An underwater camera hangs beside a frame post and is aimed by hand before each dive. This piece joins the two and gives both adjustments. Datum: the tilt axis where it leaves the post's face.

- Post: flat face 20 mm wide, M4 bolts 20 mm above and below the axis, and a 4 mm pin on the axis, standing 2.5 mm proud.
- Camera: it hangs from the level top edge of a plate 8 mm thick and 64 mm wide. That edge lies 32.5 mm above the datum and, at zero pan, runs straight out from the post. The vertical pan axis stands 49 mm out from the post. On the edge are M4 bolts 20 mm each side of the pan axis, and a 4 mm pin standing 2.5 mm proud.
- Range: at least 60 degrees of tilt each way, and 60 degrees of pan outward.
- Load: a camera of 0.25 kg with jerks of three times its weight, 7.5 N, centred up to 80 mm from the post when it is turned outward.
- Fresh water. Eight a year.

Two axes at right angles suggest one strip with a disc at each end, bent once. I cut it from 5 mm 5052, which bends without cracking, and anodise it black.

Each disc is 56 mm across and has two arc slots, 4.5 mm wide, on a radius of 20 mm. They let the bolts travel 70 degrees each way. A blind hole in each disc's middle, 4.2 mm wide and 2.8 mm deep, takes the pin, so the aim turns about a fixed point while the bolts are loose.

The bend has an inner radius of 7.5 mm and a 20 mm wide neck. The upper slot of the post's disc passes within 3 mm of it and would be pulled out of shape, so it is milled after bending.

The weakest place is the rim outside that slot, two strips that narrow to 4.7 x 5 mm beside the neck. They run nearly level there, so 7.5 N at 80 mm mostly twists them. Even if one strip took all 600 N mm, that is 600 / (0.21 x 5 x 4.7²) = 26 MPa in shear, and 5052-H32 yields at about 90.

The model, in FreeCAD:

```python
"""Tilt mount. Bent sheet: one disc lies on the post at x = 0, the other carries the camera."""

import math
import FreeCAD as App
import Part
from FreeCAD import Vector

MOUNT_D = 56
MOUNT_T = 5
MOUNT_ARM = 49
MOUNT_BOLT = 20
MOUNT_SWING = 70
MOUNT_SLOT = 4.5
MOUNT_NECK = 20
MOUNT_BEND, MOUNT_R = 25, 7.5  # where the bend starts, and its inner radius
MOUNT_TOP = MOUNT_BEND + MOUNT_R + MOUNT_T
PAN_PILOT = 4.2
PILOT_DEEP = 2.8


def polar(radius, angle):
    a = math.radians(angle)
    return Vector(radius * math.cos(a), radius * math.sin(a), 0)


def plate(edges):
    """A sheet with that outline, from z = 0 up."""
    wire = Part.Wire([e.toShape() for e in edges])
    return Part.Face(wire).extrude(Vector(0, 0, MOUNT_T))


def arc_slot(middle):
    first, last = middle - MOUNT_SWING, middle + MOUNT_SWING
    inner, outer = MOUNT_BOLT - MOUNT_SLOT / 2, MOUNT_BOLT + MOUNT_SLOT / 2
    first_tip = polar(MOUNT_BOLT, first) + polar(MOUNT_SLOT / 2, first - 90)
    last_tip = polar(MOUNT_BOLT, last) + polar(MOUNT_SLOT / 2, last + 90)
    return plate([
        Part.Arc(polar(outer, first), polar(outer, middle), polar(outer, last)),
        Part.Arc(polar(outer, last), last_tip, polar(inner, last)),
        Part.Arc(polar(inner, last), polar(inner, middle), polar(inner, first)),
        Part.Arc(polar(inner, first), first_tip, polar(outer, first)),
    ])


def tilt_disc():
    """The leg that lies on the post, up to the bend."""
    half = math.sqrt((MOUNT_D / 2) ** 2 - MOUNT_BEND ** 2)
    left, right = Vector(-half, MOUNT_BEND, 0), Vector(half, MOUNT_BEND, 0)
    disc = plate([
        Part.Arc(left, Vector(0, -MOUNT_D / 2, 0), right),
        Part.LineSegment(right, left),
    ])
    for middle in (270, 90):
        disc = disc.cut(arc_slot(middle))
    # x along y, y along z, thickness along x
    place = App.Placement(Vector(0, 0, 0), App.Rotation(Vector(1, 1, 1), 120))
    return disc.transformed(place.toMatrix())


def bend():
    """A quarter turn between the two legs."""
    y = -MOUNT_NECK / 2
    centre = Vector(MOUNT_T + MOUNT_R, y, MOUNT_BEND)

    def at(radius, angle):
        a = math.radians(angle)
        return centre + Vector(radius * math.cos(a), 0, radius * math.sin(a))

    outer = MOUNT_T + MOUNT_R
    wire = Part.Wire([e.toShape() for e in (
        Part.Arc(at(outer, 180), at(outer, 135), at(outer, 90)),
        Part.LineSegment(at(outer, 90), at(MOUNT_R, 90)),
        Part.Arc(at(MOUNT_R, 90), at(MOUNT_R, 135), at(MOUNT_R, 180)),
        Part.LineSegment(at(MOUNT_R, 180), at(outer, 180)),
    )])
    return Part.Face(wire).extrude(Vector(0, MOUNT_NECK, 0))


def pan_disc():
    """The leg that carries the camera, from the bend on."""
    start = MOUNT_T + MOUNT_R
    side = MOUNT_NECK / 2
    radius = 4  # round between neck and disc
    angle = math.degrees(math.asin((side + radius) / (MOUNT_D / 2 + radius)))
    middle = Vector(MOUNT_ARM, 0, 0)
    centre = middle - polar(MOUNT_D / 2 + radius, angle)

    def across(p):
        return Vector(p.x, -p.y, p.z)

    corner = Vector(start, -side, 0)
    on_neck = Vector(centre.x, -side, 0)
    on_round = centre + polar(radius, (90 + angle) / 2)
    on_disc = centre + polar(radius, angle)
    disc = plate([
        Part.LineSegment(corner, on_neck),
        Part.Arc(on_neck, on_round, on_disc),
        Part.Arc(on_disc, Vector(MOUNT_ARM + MOUNT_D / 2, 0, 0), across(on_disc)),
        Part.Arc(across(on_disc), across(on_round), across(on_neck)),
        Part.LineSegment(across(on_neck), across(corner)),
        Part.LineSegment(across(corner), corner),
    ])
    for turn in (0, 180):
        disc = disc.cut(arc_slot(turn).translated(middle))
    return disc.translated(Vector(0, 0, MOUNT_TOP - MOUNT_T))


mount = tilt_disc().multiFuse([bend(), pan_disc()]).removeSplitter()
for origin, inward in (
    (Vector(0, 0, 0), Vector(1, 0, 0)),
    (Vector(MOUNT_ARM, 0, MOUNT_TOP - MOUNT_T), Vector(0, 0, 1)),
):
    mount = mount.cut(Part.makeCylinder(PAN_PILOT / 2, PILOT_DEEP, origin, inward))

result = mount
Part.show(result)
```
